- Carries the curved squeegee bar of a floor scrubber and links it to the roll hinge.
- Datum: the middle of the bar's top face. The bar is 45 mm wide and curves forward at both ends, on a 609 mm radius.
- Rear blade: against the bar's rear face, rising 13 mm above its top.
- Front blade: 4 mm thick, against the bar's front face, level with its top.
- Suction: a 32 mm hole through the bar at the datum. A hose stub, 38 mm outside, is welded on the carrier around it.
- Hinge lugs, 30 mm wide: 31.6 to 35.6 mm and 118.4 to 122.4 mm ahead.
- Roll stops press on the top, 60 mm each side, 37 to 41 mm ahead.
- Two M8 knobs, 247.7 mm each side and 52.6 mm ahead, hold the bar. Behind each, at 14 mm, is an 8.6 mm peg that stops its bracket turning.
- The bar must come off rearward without tools.
- Wet, with detergent. 100 a year.

The bar is stiff along its length, so its carrier can be a flat plate: 4 mm of laser-cut 304, with no bends.

A curved band lies on the bar, and a tongue runs forward to the hinge. The tongue ends 5 mm ahead of the front lug for its weld. It widens rearward, so that the roll stops also land on metal. The band stops 0.5 mm short of the bar's rear face, because the blade stands up there.

Two 9 mm slots open straight to the rear. With the knobs eased, the bar slides out, and the same slots guide the brackets' pegs. A 32 mm hole continues the suction passage.

Two 6.6 mm holes hold the plate while its edges are broken, and again in the welding jig.

The part in CadQuery (millimetres):

```python
"""Squeegee carrier. The origin is the centre of the bar's arc, level with the bar's top and 609 mm ahead of the datum; y points to the rear, z up."""

from math import cos, radians, sin
import cadquery as cq

SIDES = (1, -1)  # left, right
CLEAR = {3: 3.4, 4: 4.5, 5: 5.5, 6: 6.6, 8: 9, 10: 11}  # clearance holes, ISO 273
PLATE = 4  # steel plate of the carrier and the hinge lugs
END_PLAY = 0.4  # at each side of a pivot
TOWER_X = 40
BUSH_FLANGE = 1
LINK_X = TOWER_X + END_PLAY + BUSH_FLANGE
ROLL_Y = 499
BAR_Y = 576
BAR_R = 609
BAR_W = 45
SUCTION_BORE = 32
KNOB_ANGLE = 24


def symmetric(half):
    """The corners of one half, followed by their mirror images."""
    return [*half, *((-x, y) for x, y in reversed(half))]


def on_arc(angle, out=0.0):
    """A place on the squeegee's arc."""
    r = BAR_R + out
    return r * sin(radians(angle)), r * cos(radians(angle))


def arc_band(inner, outer, angle):
    """Part of a ring about the squeegee's centre, to either side of +y."""
    return (
        cq.Workplane("XY")
        .moveTo(*on_arc(-angle, inner))
        .threePointArc(on_arc(0, inner), on_arc(angle, inner))
        .lineTo(*on_arc(angle, outer))
        .threePointArc(on_arc(0, outer), on_arc(-angle, outer))
        .close()
    )


CARRIER_JIG_HOLES = [(s * 60, BAR_R - 62) for s in SIDES]  # hold it on the mill and in the welding jig

front = BAR_R - BAR_Y + ROLL_Y - LINK_X - PLATE - 5
tongue = (
    cq.Workplane("XY")
    .polyline(symmetric([(34, front), (120, BAR_R - 25)]))
    .close()
    .extrude(PLATE)
    .edges("|Z")
    .edges("<Y")
    .fillet(6)
)
knobs = [on_arc(s * KNOB_ANGLE) for s in SIDES]
knob_slots = (
    cq.Workplane("XY")
    .pushPoints([(x, y + BAR_W / 2) for x, y in knobs])
    .rect(CLEAR[8], BAR_W)
    .extrude(PLATE)
)  # with its knobs eased, the bar slides out to the rear

carrier = (
    arc_band(-BAR_W / 2 - 4, BAR_W / 2 - 0.5, KNOB_ANGLE + 3)
    .extrude(PLATE)
    .union(tongue)
    .cut(cq.Workplane("XY").pushPoints([on_arc(0)]).circle(SUCTION_BORE / 2).extrude(PLATE))
    .cut(cq.Workplane("XY").pushPoints(CARRIER_JIG_HOLES).circle(CLEAR[6] / 2).extrude(PLATE))
    .cut(cq.Workplane("XY").pushPoints(knobs).circle(CLEAR[8] / 2).extrude(PLATE))
    .cut(knob_slots)
)

result = carrier
```
